Cuvette strips wait nose to tail in a track and are pushed, one at a time, onto a turning wheel. Between pushes the queue must not creep into the wheel. A pair of these parts, one at each side, holds back the first strip.

Datum: the track's middle, at the first strip's notches; +y toward the wheel.
- Strip ears reach x ±31.5 mm and are 3 mm thick. Each has a 90° notch 1.3 mm deep.
- The track's side walls, at x ±32, end at y −37. From there toward the wheel a flat seat, level with the ears' underside, reaches out to x ±40.
- M3 threads in the seat: (±36, −21) and (±36, −31).
- The pair should hold about 10 N. The feed pushes with 20 N and must get past.
- About 30 strips an hour, dry, without lubricant.
- 1,200 a year.

The notch suggests a sprung nose, and one flat piece can be both spring and foot. I cut it from 3 mm acetal, as thick as the ear. Acetal slides dry and bends often without cracking. Being flat, the same piece turned over serves the other side.

The foot is 7.5 × 20 mm with two 3.4 mm holes. From it runs an arm 1.6 mm wide and 16 mm long to the nose, just outside the wall line, so passing ears clear it by 0.5 mm.

The 90° nose would reach x 29.9 mm if free. The notch's bottom lies at 30.2, so it seats with 0.3 mm of preload.

Stiffness is 3 × 2,800 × 1.02 / 16³ = 2.1 N/mm. An ear lifts the nose 1.6 mm, which takes 3.4 N. On 45° flanks with friction of 0.2 that holds 5 N, or 10 N for the pair. Bending strain is 1.5 %.

A laser cuts the outline; the holes are drilled.

The part in FreeCAD (millimetres):

```python
"""Queue pawl. Two of these drop into the notches of the first strip that waits, and hold the queue off the wheel with 10 N, which the feed overcomes."""

import FreeCAD as App
import Part
from FreeCAD import Vector

CLEAR = {2: 2.4, 3: 3.4, 4: 4.5, 5: 5.5}  # clearance holes by thread
LEDGE_HALF = 32
STRIP_EAR = 31.5
EAR_T = 3
NOTCH = 1.3
DETENT_W = 1.6
DETENT_PRESS = 0.3
PAWL_L, PAWL_ROOT, PAWL_BOLTS = 16, (7.5, 20), [(36, -21), (36, -31)]  # from the track's middle and the first strip's notch


def polygon(points):
    """A face with these corners."""
    return Part.Face(Part.makePolygon([Vector(x, y, 0) for x, y in [*points, points[0]]]))


def through(shape, points, d, top):
    """Holes down the z axis at each point."""
    return shape.cut([Part.makeCylinder(d / 2, top, Vector(x, y, 0)) for x, y in points])


PAWL_TIP = STRIP_EAR - NOTCH - DETENT_PRESS

reach, (wide, long) = LEDGE_HALF - PAWL_TIP, PAWL_ROOT
pawl = polygon([
    (LEDGE_HALF, -PAWL_L - long),
    (LEDGE_HALF + wide, -PAWL_L - long),
    (LEDGE_HALF + wide, -PAWL_L),
    (LEDGE_HALF + DETENT_W, -PAWL_L),
    (LEDGE_HALF + DETENT_W, reach),
    (LEDGE_HALF, reach),
    (PAWL_TIP, 0),
    (LEDGE_HALF, -reach),
]).extrude(Vector(0, 0, EAR_T))
pawl = through(pawl, PAWL_BOLTS, CLEAR[3], EAR_T)

result = pawl
Part.show(result)
```
